This plate, 300 a year, is the backbone of a robot's vertical axis, with 3 kg hanging 110 ahead of its back. From that back (z 0) and points (height, left): M5 threads behind at (23 and -65, -22.5 and 54.5), 6 mm dowels at (23 and -65, -8), belt-clamp screws needing a key at (-6.6, 6 and 26), behind a removable cover band. Behind (90, 0) sits a motor, 38.1 pilot, M4 on a 47.14 square; at (-90, 0) an idler's 5 mm stud shifts ±1.5 on z 5, pulled by an M4 screw at z 10. A 15 mm rail, 196 long, M3 at 40 pitch, centres on (-8, 38) at z 12; M4 stop screws go at (-111.5 and 103.5, 48.5 and 57.5), a spring post at (97, 40), a sensor at (52, -22), with M3 screws 9.5 above and below and its plug behind. A hood, 91 inside about left 16, screws on at heights -103 and 42, z 4, its floor at -119 with M3 screws at left -22 and 38, z 6; three cables up to 4 mm climb behind, heights 17 to 60, under a strap with M3 screws at (39, 5 and 27).

One plate of 6061, 238 x 90.4 x 14 mm, takes motor, belt, rail and hood. Its width leaves 0.3 mm a side inside the hood, whose screws go into its edges.

Rail groove, belt channel and rail holes are cut in one set-up, so the rail is parallel to the belt. The groove is 2 deep and holds the rail on both sides. The channel is 7 deep and leaves 7 mm of metal, or 5 mm at the idler.

The rail stands beside the belt and not behind it, which keeps the axis shallow. The price is a load that hangs off to one side of the rail.

The M5 heads sink 7.5 mm, below the plate's face. A round hole and a short slot fit the dowels, so the plate goes back on square. Two 3.4 mm holes let a key through to the belt clamp, with the hood off and the slide at the bottom of its stroke, once the cover band in between is unscrewed, brought 5 mm forward to clear the columns at its ends, and drawn out sideways.

The cable duct in the back is 14 wide and 4.5 deep. Where it crosses the channel, 2.5 mm of metal remains.

CAD program (CadQuery, mm):

```python
"""Z plate."""

import cadquery as cq

SHEET = 1.5
LEAD_IN = 0.4
COVER_PLAY = 0.3  # a side, inside a folded and coated cover
CLEAR = {3: 3.4, 4: 4.5, 5: 5.5, 6: 6.6, 8: 9}
COUNTERBORE = {3: (6.5, 3.2), 4: (8, 4.4), 5: (10, 5.4), 6: (11, 6.5), 8: (15, 8.5)}
DOWEL_SLIP = 6.02
BOTH = (-1, 1)
WEB = 5
CHANNEL_Z = 7
BED_T, RAIL_SEAT = 14, 12
MOTOR_HOLES = 47.14
MOTOR_PILOT = 38.1
TENSION, IDLER_WELL, JACK_RIB, JACK_Z = 1.5, 45, (-26, -22), 10  # the idler shifts this far each way; the others are measured from it
TENSIONER_HALF = 9
PULLEY_R = 9.2
BELT_T = 1.2
CLAMP_T = 8
CLAMP_Y = PULLEY_R + BELT_T
CLAMP_SCREWS = [(s * 10, CLAMP_Y + CLAMP_T / 2) for s in BOTH]
SENSOR_EARS = 9.5
SENSOR_PORT = 10
BUFFER_L = 10
STOP_T = 10
STOP_SCREW = 4.5
MGN15 = (15, 10, 40, 32, 42, 16, 4, 20, 25, 4)  # rail width, height, pitch; block width, length, top, underside, holes along, across, deep
BAND_Z = (396, 468)
HEAD_POSE, BEAM_Z = -134, sum(BAND_Z) / 2
RIB_SCREW = (38.5, 44)
RIB_DOWEL = 24
Z_TRAVEL = 100
Z_SPAN = 90
Z_OFFSET = 16
Z_AXIS = (HEAD_POSE + Z_OFFSET, 376, 453)
HOOD_HALF = 47
HOOD_SCREWS, HOOD_SCREW_Z = (350, 495), 4
FLOOR_SCREWS = (-22, 38)
FLOOR_SCREW_Z = 6
Z_PLATE_HALF, Z_PLATE_SINK = (119, HOOD_HALF - SHEET - COVER_PLAY), 7.5
Z_RAIL = (-8, 38)
Z_RAIL_L = 196
Z_SENSOR = (52, -22)
Z_CHANNEL = (-15, 20)
DUCT_X = (17, 60)
DUCT_HALF = 7
DUCT_DEPTH = 4.5
GUARD_X = 39
GUARD_SCREW = 11
SLIDE_X = (-184, -46, 37)
Z_OVERTRAVEL = (0.5, 1.5)  # past the lower and the upper end of the stroke, before the slide meets its buffer
Z_STOPS = [(x + s * (Z_TRAVEL / 2 + over + BUFFER_L + STOP_T / 2), 53) for x, s, over in zip(SLIDE_X[1:], BOTH, Z_OVERTRAVEL)]
SPRING_TOP = 97
SPRING_Y = 40


def block(x, y, z):
    return cq.Workplane("XY", origin=(x[0], y[0], z[0])).box(x[1] - x[0], y[1] - y[0], z[1] - z[0], centered=False)


def holes(plane, origin, points, d, depth):
    """Cutters at the points of a plane; depth runs along its normal."""
    return cq.Workplane(plane, origin=origin).pushPoints(points).circle(d / 2).extrude(depth)


def drilled(z, points, d, depth):
    """Cutters that go down from height z."""
    return holes("XY", (0, 0, z), points, d, -depth)


def bored(point, d, depth, lead_in=LEAD_IN):
    """A bore up from the back, with a lead-in at its mouth."""
    mouth = cq.Solid.makeCone(d / 2 + lead_in, d / 2 - lead_in, 2 * lead_in, cq.Vector(point[0], point[1], 0), cq.Vector(0, 0, 1))
    return holes("XY", (0, 0, 0), [point], d, depth).union(cq.Workplane(obj=mouth))


def slot(point, travel, d, depth):
    return cq.Workplane("XY").center(*point).slot2D(travel + d, d).extrude(depth)


def pocket(x, y, z, radius):
    return block(x, y, z).edges("|Z").fillet(radius)


def motor_holes(span):
    return [(span + a * MOTOR_HOLES / 2, b * MOTOR_HOLES / 2) for a in BOTH for b in BOTH]


def drive_channel(plate, span, half, edges, top):
    """The belt's channel, with the motor's pilot and threads at one end; at the other the idler pin's slot, and a rib for the jack screw."""
    outside, inside = (x - span for x in JACK_RIB)
    return (
        plate
        .cut(pocket((inside, half + 10), edges, (CHANNEL_Z, top), 5.5))
        .cut(pocket((inside, IDLER_WELL - span), edges, (WEB, CHANNEL_Z), 5.5))
        .cut(pocket((-half - 10, outside), (-TENSIONER_HALF, TENSIONER_HALF), (WEB, top), 3.5))
        .cut(holes("YZ", (outside, 0, 0), [(0, JACK_Z)], CLEAR[4], inside - outside))
        .cut(bored((span, 0), MOTOR_PILOT + 0.1, top))
        .cut(drilled(top, motor_holes(span), 4, top))
        .cut(slot((-span, 0), 2 * TENSION, CLEAR[5], WEB))
    )


def sensor_holes(at):
    return [(at[0] + s * SENSOR_EARS, at[1]) for s in BOTH]


def rail_holes(guide, length, centres):
    count = int((length - 10) // guide[2]) + 1
    return [(x + (k - (count - 1) / 2) * guide[2], y) for x, y in centres for k in range(count)]


def stop_holes(centres):
    return [(x, y + s * STOP_SCREW) for x, y in centres for s in BOTH]


RIB_SCREWS, RIB_DOWELS = [(a * RIB_SCREW[0], b * RIB_SCREW[1]) for a in BOTH for b in BOTH], [(RIB_DOWEL, s * RIB_SCREW[1]) for s in BOTH]
Z_PLATE_SCREWS, Z_DOWELS, KEY_HOLES = ([(BEAM_Z - Z_AXIS[2] + y, Z_OFFSET - x) for x, y in points] for points in (RIB_SCREWS, RIB_DOWELS, CLAMP_SCREWS))
GUARD_SCREWS = [(GUARD_X, Z_OFFSET + s * GUARD_SCREW) for s in BOTH]


def make_z_plate():
    """x is height, y is left and z = 0 the back. The cables climb in a duct in the back."""
    half, edges = Z_PLATE_HALF[0], (Z_OFFSET - Z_PLATE_HALF[1], Z_OFFSET + Z_PLATE_HALF[1])
    plate = block((-half, half), edges, (0, BED_T)).cut(
        block((-half, half), (Z_RAIL[1] - MGN15[0] / 2 - 0.1, Z_RAIL[1] + MGN15[0] / 2), (RAIL_SEAT, BED_T))
    )
    plate = drive_channel(plate, Z_SPAN, half, Z_CHANNEL, BED_T)
    hood_screws = [(z - Z_AXIS[2], HOOD_SCREW_Z) for z in HOOD_SCREWS]
    return (
        plate
        .cut(pocket(DUCT_X, (Z_OFFSET - DUCT_HALF, Z_OFFSET + DUCT_HALF), (0, DUCT_DEPTH), 3.5))
        .cut(drilled(RAIL_SEAT, rail_holes(MGN15, Z_RAIL_L, [Z_RAIL]), 3, 8))
        .cut(drilled(BED_T, Z_PLATE_SCREWS, CLEAR[5], BED_T))
        .cut(drilled(BED_T, Z_PLATE_SCREWS, COUNTERBORE[5][0], Z_PLATE_SINK))
        # A round hole, which places the piece, and a short slot toward it, which only turns it.
        .cut(bored(Z_DOWELS[0], DOWEL_SLIP, CHANNEL_Z))
        .cut(slot(Z_DOWELS[1], 2, DOWEL_SLIP, CHANNEL_Z))
        .cut(drilled(BED_T, stop_holes(Z_STOPS) + [(SPRING_TOP, SPRING_Y)], CLEAR[4], BED_T))
        .cut(drilled(BED_T, KEY_HOLES, CLEAR[3], BED_T))  # for the key that frees the X belt's clamp
        .cut(drilled(BED_T, GUARD_SCREWS, 3, BED_T))
        .cut(holes("YZ", (-half, 0, 0), [(y, FLOOR_SCREW_Z) for y in FLOOR_SCREWS], 3, 9))
        .cut(drilled(BED_T, sensor_holes(Z_SENSOR), 3, 6))
        .cut(drilled(BED_T, [Z_SENSOR], SENSOR_PORT, BED_T))
        .cut(holes("XZ", (0, edges[0], 0), hood_screws, 4, -10))
        .cut(holes("XZ", (0, edges[1], 0), hood_screws, 4, 10))
    )


result = make_z_plate()
```
